Air at up to 7 bar drives this oval piston 15.5 mm back and forth in a 68 x 32 round-ended bore, between soft stops 39 mm apart. From its rod-side face at z = 0, on the rod axis with x along the oval, it takes a 14.02 mm rod tail whose end is flared to 17 at z = 13 by a tool from the far side, a seal 3.7 wide centred at z = 4.5 that needs 4 mm between its seat and the bore, and two half guide rings, 1.5 thick and 0.1 off the bore, from z = 13.8 to 19.4, which slide on from the tips with lugs and magnets that reach in to x = 24.2 and down to z = 8.7. A landing load pulls the flare with 4 kN, and 3,000 pistons a year serve all strokes.

The stops and travel fix the length: 39 − 15.5 = 23.5. One shape serves every stroke, which pays for a die, so it is cast in A380. The grooves and rod bore are finished by machining.

The body stands 0.4 off the bore, so the guide rings at 0.1 touch first. The seal groove is 4 wide, with its floor 4 from the bore. The ring groove is 5.8 wide, which gives 0.1 end play each way. A slot across each tip, from z = 8.5 to 13.9, takes lug and magnet and leaves a 2 mm wall to the seal groove.

A 21 mm well from the far side lets the riveting tool reach the tail. The countersink gives the flare 73 mm², or 55 MPa at 4 kN. Four pockets, four dimples and a shallow hollow in each broad side keep the cast walls even. They draw with 3 degrees of draft, and the pockets leave a closed hub round the rod.

CAD program (CadQuery, mm):

```python
"""Piston. The rod side is z = 0."""

import math
import cadquery as cq

STROKE = 15
TRAVEL = STROKE + 0.5
BORE_W, BORE_T = 68, 32  # the area of a 50 mm round piston
LEAD_IN = 0.5
RECESS_DEPTH = 3.5
TUBE_L = 26 + STROKE
PAD_H = 4.5
PAD_PROUD = PAD_H - RECESS_DEPTH
PISTON_L = TUBE_L - TRAVEL - 2 * PAD_PROUD
PISTON_GAP = 0.4
SEAL_Z, SEAL_GROOVE_W, SEAL_GROOVE_DEPTH = 2.5, 4, 4  # depth from the bore
RING_Z, RING_GROOVE_W = 13.7, 5.8
SLOT_X, SLOT_Z, SLOT_W = 24, 8.5, 5.4  # seats of the wear ring's lugs
TAIL_D, TAIL_L, FLARE = 14, 13, 1.5
WELL_D, CORE_DRAFT, CORE_FILLET = 21, 3, 0.8
POCKET = [(13.5, 1.5), (22.5, 1.5), (22.5, 9.5), (11, 9.5)]  # one of four, at the head side's face; they leave a closed hub
POCKET_Z, POCKET_R = 4, 2.5
DIMPLE_X, DIMPLE_Y, DIMPLE_D, DIMPLE_Z = 27, 4, 4.5, 17
RELIEF_Z, RELIEF_W, RELIEF_L, RELIEF_R, RELIEF_DEPTH = 10.2, 30, 3, 1.2, 3.1
RING_T = 1.5
RING_GAP = 0.1  # a side; the rod's play in the cylinder's rod bearing lets the ring move 0.14 or more, so the ring meets the bore before the rod binds in that bearing


def oval(over=0.0):
    """Width and thickness of the bore's outline, moved outward by over."""
    return BORE_W + 2 * over, BORE_T + 2 * over


def piston_cores():
    """The hollows that keep the cast walls even, from the head side."""
    slope = math.tan(math.radians(CORE_DRAFT))
    top = cq.Workplane("XY", origin=(0, 0, PISTON_L))
    well = (
        top.circle(WELL_D / 2 + (PISTON_L - TAIL_L) * slope)
        .extrude(TAIL_L - PISTON_L, taper=CORE_DRAFT)
        .edges("<Z")
        .fillet(CORE_FILLET)
    )
    pocket = cq.Sketch().polygon([*POCKET, POCKET[0]]).vertices().fillet(POCKET_R)
    pockets = (
        top.placeSketch(pocket)
        .extrude(POCKET_Z - PISTON_L, taper=CORE_DRAFT)
        .edges("<Z")
        .fillet(CORE_FILLET)
        .mirror("XZ", union=True)
        .mirror("YZ", union=True)
    )
    dimples = (
        top.rarray(2 * DIMPLE_X, 2 * DIMPLE_Y, 2, 2)
        .circle(DIMPLE_D / 2)
        .extrude(DIMPLE_Z - PISTON_L, taper=CORE_DRAFT)
        .edges("<Z")
        .fillet(CORE_FILLET)
    )
    return [well, pockets, dimples]


def piston_reliefs():
    """A shallow cast hollow in each broad side, between the two grooves."""
    floor = BORE_T / 2 - PISTON_GAP - RELIEF_DEPTH
    outline = cq.Sketch().rect(RELIEF_W, RELIEF_L).vertices().fillet(RELIEF_R)
    return (
        cq.Workplane("XZ", origin=(0, -floor, RELIEF_Z))
        .placeSketch(outline)
        .extrude(RELIEF_DEPTH + 1, taper=-CORE_DRAFT)
        .faces(">Y")
        .edges()
        .fillet(CORE_FILLET)
        .mirror("XZ", union=True)
    )


r = TAIL_D / 2
hollows = [*piston_cores(), piston_reliefs()]
piston = (
    cq.Workplane("XY")
    .slot2D(*oval(-PISTON_GAP))
    .extrude(PISTON_L)
    .faces("|Z")
    .edges()
    .chamfer(LEAD_IN)
)

# Grooves for the seal and the wear ring
for z, width, depth in ((SEAL_Z, SEAL_GROOVE_W, SEAL_GROOVE_DEPTH), (RING_Z, RING_GROOVE_W, RING_GAP + RING_T)):
    groove = (
        cq.Workplane("XY", origin=(0, 0, z))
        .slot2D(*oval())
        .slot2D(*oval(-depth))
        .extrude(width)
    )
    piston = piston.cut(groove)

# A seat for the wear ring's lug across each tip
seat_x = (SLOT_X + BORE_W / 2) / 2
seats = (
    cq.Workplane("XY", origin=(0, 0, SLOT_Z))
    .pushPoints([(-seat_x, 0), (seat_x, 0)])
    .rect(BORE_W / 2 - SLOT_X, BORE_T)
    .extrude(SLOT_W)
)
piston = piston.cut(seats)

# Cored hollows
for hollow in hollows:
    piston = piston.cut(hollow)

# Bore for the rod's tail, countersunk for the flare
tail_bore = (
    cq.Workplane("XZ")
    .polyline([(0, 0), (r + LEAD_IN, 0), (r, LEAD_IN), (r, TAIL_L - FLARE), (r + FLARE, TAIL_L), (0, TAIL_L)])
    .close()
    .revolve(360, (0, 0, 0), (0, 1, 0))
)
result = piston.cut(tail_bore)
```
